The drone's camera pod lies in two open half bearings. Design what closes them from above and keeps the pod's tilt stiff but movable by hand.

Take the middle of the tilt axis as datum: x right, y forward, z up.

The half bearings belong to the cradle below and end at z 0. They are drums of 8.6 mm radius, from x 12.7 outward on each side, on struts 4.4 mm wide that run back. A 3.4 mm spigot, 0.8 mm high with a pilot hole, stands on each at (±15.3, 6.1). The pod's trunnions are 6 mm thick. On the left one, at x -14.6, sits a rubber ring of 1 mm cord, which needs a fifth of squeeze. A 6.9 mm rim outside it ends the trunnion at x -16.1. The camera's lead, three 0.5 mm cores, comes out there through the hollow trunnion and turns back and down into the cradle's strut. A lug on the right trunnion, 3.2 mm wide and ending 5.2 mm from the axis, has to be stopped when it points up and the camera straight down, 90° from level.

The pod's lower end sweeps a radius of 17.5 mm toward the rear. The nose's underside is at z 13. In a crash the pod pushes up with many times the craft's weight of 1.5 N: a fall of 1 m, stopped within 20 mm by grass, gives about 50 times on the mean, 75 N, and up to twice that at its peak, 150 N, as grass pushes back harder the deeper it is pressed. Yearly need: 100,000.

Squeezing the ring by a fifth means holding a 0.8 mm gap round the trunnion, so both caps should sit exactly on their drums. I join them into one ABS injection moulding that parts level with the tilt axis, and let the cradle's spigots locate it: each enters a recess 0.1 mm larger.

The caps complete the drums, with 6.2 mm bores for the trunnions and a 7.6 mm seat for the ring on the left. Hollow struts run back from them, 5.1 mm high. A bridge 1.5 mm thick joins the struts at y -20.3 to -18.8, just over 1 mm behind the pod's sweep. It makes one piece of the two caps and keeps them from spreading.

A block inside the right drum meets the pod's lug at 90°. Two screws go down through counterbored posts in the drums, close to the bearings they clamp. The struts' rear ends are free, so a crash pries the yoke over the drums' front edges, 8.6 mm ahead of the axis and 2.5 mm ahead of the screws: 150 × 8.6 / 2.5 = 516 N at the peak, or 258 N a screw. In ABS, at 23 MPa in shear, the 1.1 mm web under a 2.7 mm head gives way at about π × 2.7 × 1.1 × 23 = 215 N, and the 3.2 mm of full thread of a 1.4 x 5 screw at about 320 N. So the web as drawn may tear in that fall. It must grow upward to 2 mm, which holds about 390 N, with 1.4 x 6 screws, whose 3.3 mm of full thread holds about 330 N. A fall onto stone stops shorter and may still tear the yoke off. The walls are 1.1 mm, and everything draws up or down. Thicker are the drums' outer end faces, 2.2 mm, the block that stops the lug, 2.3 mm, and the ring's collar with its wall, 2.6 mm, where slight sinks may show; between the ring's seat and the left recess only 0.3 to 0.6 mm stands.

The part in CadQuery (millimetres):

```python
"""Camera yoke. The middle of the tilt axis, the brief's datum, lies at (0, TILT_Y, TILT_Z) here; the axes point the same way."""

import math
import cadquery as cq

WALL = 1.1
DRAFT = 1
CLEAR_D = 1.6
BOSS_D, POST_D, HEAD_ROOM = 3.4, 5.2, 3.1
NEST, NEST_PLAY, LEAD_IN = 0.8, 0.1, 0.3  # a boss that stands in its post locates two mouldings
TILT_Y = 65.5
TILT_Z = 19.4
DRUM_IN, DRUM_R, DRUM_SCREW, YOKE_Y = 12.7, 8.6, (15.3, 6.1), 45.2
DRUM = [(16.8, DRUM_R), (19.8, 5.4), (19.9, 4.4), (20.9, 4.2)]
STRUT_W = 4.4
STRUT_HIGH = 24.5
TRUNNION_D = 6
RING_SEAT = 7.6
RING_X = 14.6
RIM_END = 16.1
LUG = (2.4, 3.2)


def tan(degrees):
    return math.tan(math.radians(degrees))


def slab(x0, x1, y0, y1, z0, z1, draft=DRAFT):
    """A rectangular prism."""
    inset = (z1 - z0) * tan(draft)
    return (
        cq.Workplane("XY", origin=((x0 + x1) / 2, (y0 + y1) / 2, z0))
        .rect(x1 - x0, y1 - y0)
        .workplane(offset=z1 - z0)
        .rect(x1 - x0 - 2 * inset, y1 - y0 - 2 * inset)
        .loft(ruled=True)
    )


def peg(x, y, z0, z1, d, draft=0):
    """A round pin of diameter d at z0 that narrows toward z1 by draft."""
    length, base, way = abs(z1 - z0), cq.Vector(x, y, z0), cq.Vector(0, 0, math.copysign(1, z1 - z0))
    if draft:
        pin = cq.Solid.makeCone(d / 2, d / 2 - length * tan(draft), length, base, way)
    else:
        pin = cq.Solid.makeCylinder(d / 2, length, base, way)
    return cq.Workplane(obj=pin)


def pair(shape):
    return shape.union(shape.mirror("YZ"))


def post(x, y, tip, root):
    return peg(x, y, tip, root, POST_D, -0.6)


def screw_well(x, y, tip, outside):
    """The counterbore and clearance hole through a post."""
    return peg(x, y, tip + WALL, outside, HEAD_ROOM, -0.6).union(peg(x, y, tip - 0.1, tip + 1.5, CLEAR_D))


def nest(x, y, tip, mouth):
    """The room in a post for the tip of a boss, with its lead-in."""
    d = BOSS_D + NEST_PLAY
    return peg(x, y, tip, mouth, d).union(peg(x, y, mouth + LEAD_IN, mouth, d, -35))


def turned(profile):
    """A solid of (x, radius) points about the tilt axis."""
    return (
        cq.Workplane("XY", origin=(0, TILT_Y, TILT_Z))
        .polyline(profile)
        .close()
        .revolve(360, (0, 0, 0), (1, 0, 0))
    )


def drum(wall):
    """The right drum, or the room inside a wall of that thickness."""
    if not wall:
        return turned([(DRUM_IN, 0), (DRUM_IN + 0.15, DRUM_R - 0.4), (DRUM_IN + 0.55, DRUM_R), *DRUM, (DRUM[-1][0] + 0.1, 0)])
    return turned([
        (DRUM_IN + wall, 0),
        (DRUM_IN + wall + 0.15, DRUM_R - wall),
        (DRUM[0][0] - wall * 0.4, DRUM_R - wall),
        (DRUM[1][0] - wall, DRUM[1][1] - wall * 0.45),
        (DRUM[1][0] - wall + 0.15, 0),
    ])


def strut(z, wall):
    """The channel that carries the right drum, from the split to z."""
    return slab(DRUM_IN + 0.2 + wall, DRUM_IN + 0.2 + STRUT_W - wall, YOKE_Y + wall, TILT_Y - 5, TILT_Z, z - wall, 1.5)


def drum_bores():
    """Bearings of both trunnions, and the seat of the friction ring on the left."""
    bearing = turned([(DRUM_IN - 1, 0), (DRUM_IN - 1, TRUNNION_D / 2 + 0.1), (17, TRUNNION_D / 2 + 0.1), (17, 0)])
    seat = turned([(-RING_X + 0.7, 0), (-RING_X + 0.65, RING_SEAT / 2), (-RIM_END - 0.6, RING_SEAT / 2), (-RIM_END - 0.6, 0)])
    return pair(bearing).union(seat)


def drum_fittings():
    """What stands inside the drums: screw posts, the ring's collar and a tilt stop."""
    x, y, z = DRUM_SCREW[0], TILT_Y + DRUM_SCREW[1], TILT_Z + 9
    collar = slab(-RING_X - 0.7, -DRUM_IN - 0.5, TILT_Y - 4.9, TILT_Y + 4.9, TILT_Z, z, -DRAFT)
    stop = slab(13.5, 20, TILT_Y + LUG[1] / 2, TILT_Y + 3.9, TILT_Z + 3, z, -0.6)
    return pair(post(x, y, TILT_Z, z)).union(collar).union(stop)


def yoke_body(wall):
    return pair(strut(STRUT_HIGH, wall).union(drum(wall)))


def make_camera_yoke():
    x, y = DRUM_SCREW[0], TILT_Y + DRUM_SCREW[1]
    bridge = slab(-DRUM_IN - 0.7, DRUM_IN + 0.7, YOKE_Y, YOKE_Y + 1.5, TILT_Z, STRUT_HIGH, 1.5)
    below = cq.Workplane("XY", origin=(0, TILT_Y, TILT_Z)).rect(60, 60).extrude(-20)
    screws = pair(screw_well(x, y, TILT_Z + NEST, TILT_Z + 10).union(nest(x, y, TILT_Z + NEST, TILT_Z)))
    return (
        yoke_body(0)
        .cut(yoke_body(WALL).cut(drum_fittings()))
        .union(bridge)
        .cut(below)
        .cut(drum_bores())
        .cut(screws)
    )


result = make_camera_yoke()
```
